At the end of a benchtop pH meter's arm, this part holds two electrodes (12 mm shaft, 120 mm long below a 16 mm cap) and between them a temperature probe (4 mm sheath, 10.5 mm handle), all dropped in from above by one hand and kept within 5 degrees of upright. Two links carry it on 2.5 mm pins, each with a 2.6 mm knurl, 2 mm long, at one end: the upper is 21 mm wide with an end radius of 4 mm, and the lower, whose pin lies 11.3 mm ahead of the upper pin and 9.3 below, is 21.4 mm wide over its bosses with an end radius of 3; both lead rearward and swing from 11 degrees above horizontal to 76 below. Users may lean on it with 8 N, 52 mm ahead of the upper pin, it meets watery, salty drips and 70% ethanol, and 6,000 are needed a year.

Everything hangs in clear holes, so one hand can load it and nothing has to be clamped. The head is moulded in ABS, 16 mm thick and cored from below to 2 mm walls.

- The seats are 12.3 mm across at the bottom and 12.6 near the top, where a 1 mm lead-in guides the shaft. Toward the seat's open side the play is largest: 0.15 + 0.47 mm over 15 mm lets an electrode lean 2.4 degrees at most, which leaves the rest of the 5 for play at the pins.
- Seats and probe hole are 14.5 mm apart. Cap and handle need 8 + 5.25 mm, so 1.25 mm stays free between them.
- Each seat breaks through the side in a 9.5 mm mouth, too narrow for the shaft to slip out. This keeps the head 38 mm wide, where closed 2 mm rings would need 45.
- The rear fork has 2.7 mm cheeks with 2.48 mm holes that grip the pins. It clears each link's end by about 1 mm and is open above the upper link and below the lower one for their swing.

CAD program (FreeCAD, mm):

```python
"""Head."""

import FreeCAD as App
import Part
from FreeCAD import Vector
from math import radians, sqrt, tan

UPRIGHT_W = 28
LINK_R = 4
OFFSET = (-11.3, -9.3)  # from each pivot of the upper link to that of the levelling link
PIN_FIT = 2.48
HEAD_TOP, HEAD_T, HEAD_WALL, FORK_W, FORK_Y = 3.3, 16, 2, 21.6, -15.3
HEAD_SIDE = [(13.7, 3.5), (13.7, -16), (19, -25), (19, -44), (6, -60)]
HEAD_RADII = [0, -6, 6, 6, 3]  # at the corners of HEAD_SIDE, negative where the outline is hollow
SEAT_X, SEAT_Y, SEAT_D, SEAT_MOUTH, PROBE_HOLE = 14.5, -34.5, 12.3, 9.5, 4.3  # the seats take the electrodes' 12 mm shafts
LEAD_IN = 1  # at the top of each hole
TUBE_D = 12

bottom = HEAD_TOP - HEAD_T


def slope(angle):
    return tan(radians(angle))


def left(point):
    return (-point[0], point[1])


def cross_hole(y, z, d):
    return Part.makeCylinder(d / 2, 2 * UPRIGHT_W, Vector(-UPRIGHT_W, y, z), Vector(1, 0, 0))


def tapered_block(x0, x1, y0, y1, height, taper):
    """A block that stands on the head's underside and narrows upward by the taper on all four sides."""
    wires = []
    for z, d in ((bottom, 0), (bottom + height, height * slope(taper))):
        corners = [(x0 + d, y0 + d), (x1 - d, y0 + d), (x1 - d, y1 - d), (x0 + d, y1 - d), (x0 + d, y0 + d)]
        wires.append(Part.makePolygon([Vector(x, y, z) for x, y in corners]))
    return Part.makeLoft(wires, True, True)


def head_outline(inset=0, z=bottom):
    """The head's outline, inset at the sides and the front; the rear end is 1 mm too long, to be trimmed."""
    points = [Vector(*q, z) for q in [left(q) for q in HEAD_SIDE] + HEAD_SIDE[::-1]]
    radii = HEAD_RADII + HEAD_RADII[::-1]
    corners = []
    for i, (p, r) in enumerate(zip(points, radii)):
        a = (p - points[i - 1]).normalize()
        b = (points[(i + 1) % len(points)] - p).normalize()
        n1, n2 = Vector(-a.y, a.x, 0), Vector(-b.y, b.x, 0)  # into the outline
        miter = (n1 + n2) * (1 / (1 + n1.dot(n2)))
        if r == 0:  # rear end
            corners.append([p + Vector(miter.x * inset, 1, 0)])
        elif 0 < r <= inset:
            corners.append([p + miter * inset])
        else:
            centre = p + miter * r
            corners.append([centre - n * (r - inset) for n in (n1, (n1 + n2).normalize(), n2)])
    edges = []
    for i, corner in enumerate(corners):
        edges.append(Part.LineSegment(corners[i - 1][-1], corner[0]).toShape())
        if len(corner) == 3:
            edges.append(Part.Arc(*corner).toShape())
    return Part.Wire(edges)


def head_rear():
    """What the drafted rear face takes off the end of the outline."""
    x, y = -UPRIGHT_W, HEAD_SIDE[0][1]
    profile = Part.makePolygon([
        Vector(x, y + slope(1), bottom - 1),
        Vector(x, y + 10, bottom - 1),
        Vector(x, y + 10, HEAD_TOP + 1),
        Vector(x, y - (HEAD_T + 1) * slope(1), HEAD_TOP + 1),
        Vector(x, y + slope(1), bottom - 1),
    ])
    return Part.Face(profile).extrude(Vector(2 * UPRIGHT_W, 0, 0))


def head_corner(z, r, side):
    """What a radius takes off the head's rear end, above (side 1) or below (side -1) the height z of its centre."""
    x, y = -UPRIGHT_W, HEAD_SIDE[0][1] - r
    start, end = Vector(x, y, z + side * r), Vector(x, y + r, z)
    arc = Part.Arc(start, Vector(x, y + r * sqrt(0.5), z + side * r * sqrt(0.5)), end)
    rest = Part.makePolygon([
        end,
        Vector(x, y + 2 * r, z),
        Vector(x, y + 2 * r, z + side * 2 * r),
        Vector(x, y, z + side * 2 * r),
        start,
    ])
    return Part.Face(Part.Wire([arc.toShape()] + rest.Edges)).extrude(Vector(2 * UPRIGHT_W, 0, 0))


def head_body():
    body = Part.makeLoft([head_outline(), head_outline(HEAD_T * slope(1), HEAD_TOP)], True, True)
    body = body.cut(head_rear())
    body = body.cut(head_corner(0, HEAD_TOP, 1))
    rim = []
    for e in body.Edges:
        c = e.CenterOfMass
        on_top = c.y < 0 and c.z > HEAD_TOP - 0.01
        on_rear_radius = c.y > 0 and c.z > 0 and abs(c.x) > 1
        if on_top or on_rear_radius:
            rim.append(e)
    return body.makeFillet(0.6, rim)


def head_core():
    """The hollow under the head, around the seats and the probe's post."""
    r = 1.2  # of its upright corners
    height = HEAD_T - HEAD_WALL
    spine = Part.Face(head_outline(HEAD_WALL + r))
    spine = spine.cut(Part.makeBox(2 * UPRIGHT_W, 40, 2, Vector(-UPRIGHT_W, FORK_Y - HEAD_WALL - r, bottom - 1)))
    for angle in (0, 180):
        seat = Part.makeCylinder(SEAT_D / 2 + HEAD_WALL + r, 2, Vector(SEAT_X, 0, -1))
        seat = seat.rotated(Vector(0, 0, 0), Vector(0, 0, 1), angle)
        spine = spine.cut(seat.translated(Vector(0, SEAT_Y, bottom)))
    spine = spine.Faces[0]
    lower = spine.makeOffset2D(r).Wires[0]
    upper = spine.makeOffset2D(r - height * slope(0.6)).Wires[0].translated(Vector(0, 0, height))
    core = Part.makeLoft([lower, upper], True, True)
    post_r = (PROBE_HOLE + 3.4) / 2
    return core.cut(Part.makeCone(post_r - height * slope(0.6), post_r, height, Vector(0, SEAT_Y, bottom)))


def head_hole(x, d):
    top = d / 2 + HEAD_T * slope(0.5)
    hole = Part.makeCone(d / 2, top, HEAD_T - LEAD_IN, Vector(x, SEAT_Y, bottom))
    return hole.fuse(Part.makeCone(top, top + LEAD_IN, LEAD_IN, Vector(x, SEAT_Y, HEAD_TOP - LEAD_IN)))


def head_holes():
    """The two seats with their mouths, and the probe's hole: all widen upward to a lead-in."""
    y0, y1 = SEAT_Y - SEAT_MOUTH / 2, SEAT_Y + SEAT_MOUTH / 2
    holes = [
        tapered_block(SEAT_X, SEAT_X + TUBE_D, y0, y1, HEAD_T, -0.6),
        tapered_block(-SEAT_X - TUBE_D, -SEAT_X, y0, y1, HEAD_T, -0.6),
    ]
    for x, d in ((-SEAT_X, SEAT_D), (0, PROBE_HOLE), (SEAT_X, SEAT_D)):
        holes.append(head_hole(x, d))
    return holes


p = head_body()
p = p.cut(head_corner(bottom + 7, 7, -1))
p = p.cut(head_core())  # cored from below
for hole in head_holes():
    p = p.cut(hole)
for reach, height in ((FORK_Y, HEAD_T - HEAD_WALL), (-LINK_R - 1, HEAD_T)):  # fork for the links
    half = (FORK_W + 0.3) / 2
    p = p.cut(tapered_block(-half, half, reach, reach + 20, height, 0.6))
p = p.cut(cross_hole(0, 0, PIN_FIT))
p = p.cut(cross_hole(*OFFSET, PIN_FIT))

result = p.removeSplitter()
Part.show(result)
```
